Wanted: the beam from which a spring balancer carries a robot's process hose. It sticks out forward from the turret and turns with it.

Everything is measured from the middle of its fixing, a flat vertical face 110 mm wide with two M10 threads, 80 mm apart on a level line. The balancer hangs 1,005 mm in front of that, by a hook of 6 mm wire that must be able to swing. Balancer and hose together weigh up to 6.9 kg. At rest the hook point shouldn't sink by more than 5 mm, and the beam has to stand the jerks when the turret starts and stops.

The robot's arm passes close behind the beam, on the side of the fixing face, so nothing may stick out that way. Cell builders fit it on site. Output is 400 a year.

A straight cantilever with a few holes is a job for stock section. Rolled angle, 45 x 45 x 4 in S355, is sawn to 1,190 mm, drilled in a jig and powder-coated. A tube would need welded ends or long bolts; an angle offers a flat, open leg that takes both the screws and the hook.

One leg lies on the fixing face, and the other points away from the arm, so the back is flat, though the hook reaches about 15 mm past it.

At the outer screw the load gives 68 N × 0.965 m, plus 13 N m from its own weight: 79 N m. With the 11 mm hole taken off, the section modulus is 1.63 cm³, so simple bending gives 48 MPa. That leaves ample room for jerks and twist. The hook sinks by about 2.7 mm under load and own weight, counting that an angle also bends sideways.

The hook's hole is 13 mm, twice the wire, so it can swing. It has 8.5 mm of metal below it and lies 35 mm from the end. A second 13 mm hole is drilled near the rear end.

The model, in build123d:

```python
"""Boom. Rolled angle 45 x 45 x 4.

X runs forward and Z down, so the model stands upside down. The middle of the fixing is at (0, -296, 344), and the arm passes on the +Y side.
"""

import math
from functools import cache
from typing import NamedTuple
from build123d import *

PITCH = {3: 0.5, 4: 0.7, 5: 0.8, 6: 1.0, 8: 1.25, 10: 1.5, 12: 1.75}
CLEAR = {3: 3.4, 4: 4.5, 5: 5.5, 6: 6.6, 8: 9, 10: 11, 12: 13.5}
SINK = {3: 6.5, 4: 8, 5: 10, 6: 11, 8: 15, 10: 18, 12: 20}
CAP = {3: (5.5, 2.5), 4: (7, 3), 5: (8.5, 4), 6: (10, 5), 8: (13, 6), 10: (16, 8), 12: (18, 10)}  # ISO 4762 head and key; class 12.9 throughout
POINT = math.tan(math.radians(20))
WAYS = {"+X": (1, 0, 0), "-X": (-1, 0, 0), "+Y": (0, 1, 0), "-Y": (0, -1, 0), "+Z": (0, 0, 1), "-Z": (0, 0, -1)}


def facing(way, x=0, y=0, z=0):
    """The plane through a point that looks that way; its first axis is X, or Y where it looks along X."""
    return Plane((x, y, z), x_dir=(0, 1, 0) if way[1] == "X" else (1, 0, 0), z_dir=WAYS[way])


END = Plane.YZ  # sketches in y and z; heights run along +X


def polar(r, angle):
    return r * math.cos(math.radians(angle)), r * math.sin(math.radians(angle))


def circle_of(count, diameter, start=0):
    return tuple(polar(diameter / 2, start + 360 * k / count) for k in range(count))


def corners_of(w, h, r=None, x=0, y=0):
    return tuple((x + i * w / 2, y + j * h / 2) + (() if r is None else (r,)) for i, j in ((1, 1), (-1, 1), (-1, -1), (1, -1)))


def rounded_path(corners, inset=0.0):
    """Corners (u, v, radius) as (start, middle, end) of each corner's arc, counter-clockwise, moved in by inset."""
    points = [Vector(c[0], c[1]) for c in corners]
    if sum(a.cross(b).Z for a, b in zip(points, points[1:] + points[:1])) < 0:
        return rounded_path(corners[::-1], inset)
    path = []
    for k, corner in enumerate(corners):
        into, out = (points[k] - points[k - 1]).normalized(), (points[(k + 1) % len(points)] - points[k]).normalized()
        turn = math.atan2(into.cross(out).Z, into.dot(out))
        inward = (Vector(-into.Y, into.X) + Vector(-out.Y, out.X)).normalized()
        at = points[k] + inward * (inset / math.cos(turn / 2))
        r = max(corner[2] - math.copysign(1, turn) * inset, 0.5) if len(corner) > 2 and corner[2] else 0
        reach = r * abs(math.tan(turn / 2))
        path.append((at - into * reach, at + inward * math.copysign(r / math.cos(turn / 2) - r, turn), at + out * reach))
    return path


def outline(corners, inset=0.0):
    path = rounded_path(corners, inset)
    edges = []
    for (a, m, b), (c, _, _) in zip(path, path[1:] + path[:1]):
        edges += [Edge.make_three_point_arc(a, m, b)] if (a - b).length > 1e-6 else []
        edges += [Edge.make_line(b, c)] if (b - c).length > 1e-6 else []
    return Face(Wire(edges))


def prism(corners, start, end, plane=Plane.XY, inset=0.0, mode=Mode.ADD):
    return extrude(plane.offset(start) * outline(corners, inset), end - start, dir=plane.z_dir, mode=mode)


def turned(profile, plane=Plane.XY, mode=Mode.ADD):
    """Revolves a profile of (diameter, height, radius) about the plane's normal."""
    section = Plane(plane.origin, x_dir=plane.x_dir, z_dir=-plane.y_dir) * outline([(d / 2, *rest) for d, *rest in profile])
    return revolve(section, Axis(plane.origin, plane.z_dir), mode=mode)


class Holes(NamedTuple):
    """Like holes that run into a piece from a plane, against its normal."""
    plane: Plane
    spots: tuple
    d: float
    depth: float
    kind: str = "drill"  # or flat, ream, tap
    through: bool = False
    sink: tuple = ()  # diameter and depth of a counterbore; a depth of 0 is a countersink
    pitch: float = 0
    point: float = POINT

    @property
    def core(self):
        """Diameter and full depth of the drilled hole."""
        if self.kind == "tap":
            return round((self.d - self.pitch) * 20) / 20, self.depth + (0 if self.through else 3 * self.pitch)
        return (round((self.d - 0.2) * 20) / 20, self.depth + (0 if self.through else 2)) if self.kind == "ream" else (self.d, self.depth)

    def profile(self):
        core, deep = self.core
        mouth = [(self.d, 0)]
        if self.sink:
            wide, low = self.sink
            mouth = [(wide, 0), (wide, -low), (self.d, -low)] if low else [(wide, 0), (self.d, (self.d - wide) / 2)]
        step = [(core, -self.depth), (core, -deep)] if deep > self.depth else []
        return [(0, 0), *mouth, (self.d, -self.depth), *step, (0, -deep - (0 if self.through or self.kind == "flat" else core / 2 * self.point))]

    def reversed(self):
        """The same through holes, as met from their other end."""
        far = self.plane.offset(-self.depth)
        return self._replace(plane=Plane(far.origin, x_dir=far.x_dir, z_dir=-far.z_dir), spots=tuple((u, -v) for u, v in self.spots), sink=())

    def threads(self):
        ends = lambda u, v, h: [round(c, 3) for c in self.plane.from_local_coords((u, v, h))]
        return [{"male": False, "d": self.d, "pitch": self.pitch, "from": ends(u, v, 0), "to": ends(u, v, -self.depth)} for u, v in self.spots]


def drill(*groups):
    for holes in groups:
        cutter = turned(holes.profile(), mode=Mode.PRIVATE)
        add([holes.plane.location * Pos(u, v) * cutter for u, v in holes.spots], mode=Mode.SUBTRACT)


class Screws(NamedTuple):
    """A set of screws. The face is that of the tapped piece and looks at the heads, which seat grip above it."""
    face: Plane
    spots: tuple
    size: int
    length: float
    grip: float
    standard: str = "ISO4762"

    def tapped(self, through=0):
        pitch = PITCH[self.size]
        return Holes(self.face, self.spots, self.size, through or math.ceil(self.length - self.grip + 2 * pitch), "tap", bool(through), pitch=pitch)

    def passing(self, top=None, bottom=0):
        """The clearance holes in a piece that lies between these heights over the face, sunk down to the heads."""
        top = self.grip if top is None else top
        sink = (2.24 * self.size + 0.2, 0) if self.standard == "ISO10642" and top == self.grip else (SINK[self.size], top - self.grip) if top > self.grip else ()
        return Holes(self.face.offset(top), self.spots, CLEAR[self.size], top - bottom, through=True, sink=sink)

    def fitted(self, frame):
        seat = self.face.offset(self.grip - (0.1 if self.standard == "ISO10642" else 0)).location
        return [frame * seat * Pos(u, v) * make_screw(self.standard, self.size, self.length) for u, v in self.spots]

    @property
    def name(self):
        return f"{self.standard} M{self.size}x{self.length}"


def hexagon(flats):
    return circle_of(6, flats / math.cos(math.radians(30)))


@cache
def make_screw(standard, d, length):
    head, key = CAP[d]
    tip = min(0.12 * d, 0.6)
    shank = [(0, -length), (d - 2 * tip, -length), (d, tip - length)]
    top, key, crown = {"ISO4762": (d, key, [(d, 0), (head, 0), (head, 0.9 * d), (0.9 * head, d)]),
                       "ISO7380": (0.55 * d, 0.6 * d, [(d, 0), (1.9 * d, 0), (1.9 * d, 0.08 * d), (1.5 * d, 0.4 * d, 0.6 * d), (0.8 * d, 0.55 * d)]),
                       "ISO10642": (0, 0.6 * d, [(d, -0.62 * d), (2.24 * d, 0)])}[standard]
    with BuildPart() as part:
        turned([*shank, *crown, (0, top)])
        prism(hexagon(key), top - 0.4 * d, top, mode=Mode.SUBTRACT)
    return part.part


BOOM_FLAT = -176
BOOM_SPAN = 80
OUTRIGGER_LONG = 120
BOOM_Y, BOOM_LEG, BOOM_THICK, BOOM_FROM, BOOM_TO, BOOM_TOP = BOOM_FLAT - OUTRIGGER_LONG, 45, 4, -150, 1040, 317
BOOM_FACE = facing("-Y", y=BOOM_Y)
BOOM_SCREWS = Screws(BOOM_FACE, corners_of(BOOM_SPAN, 0, y=344)[:2], 10, 25, BOOM_THICK + 2)
BOOM_SECTION = tuple((BOOM_Y - out, BOOM_TOP + down) for out, down in ((0, 0), (BOOM_LEG, 0), (BOOM_LEG, BOOM_THICK), (BOOM_THICK, BOOM_THICK), (BOOM_THICK, BOOM_LEG), (0, BOOM_LEG)))
HOOK_AT = (1005, 347)
HOOK_HOLE = 13
BOOM_HOLES = (BOOM_SCREWS.passing(BOOM_THICK), Holes(BOOM_FACE.offset(BOOM_THICK), ((-108, 343), HOOK_AT), HOOK_HOLE, BOOM_THICK, through=True))

with BuildPart() as part:
    prism(BOOM_SECTION, BOOM_FROM, BOOM_TO, END)
    drill(*BOOM_HOLES)

result = part.part
```
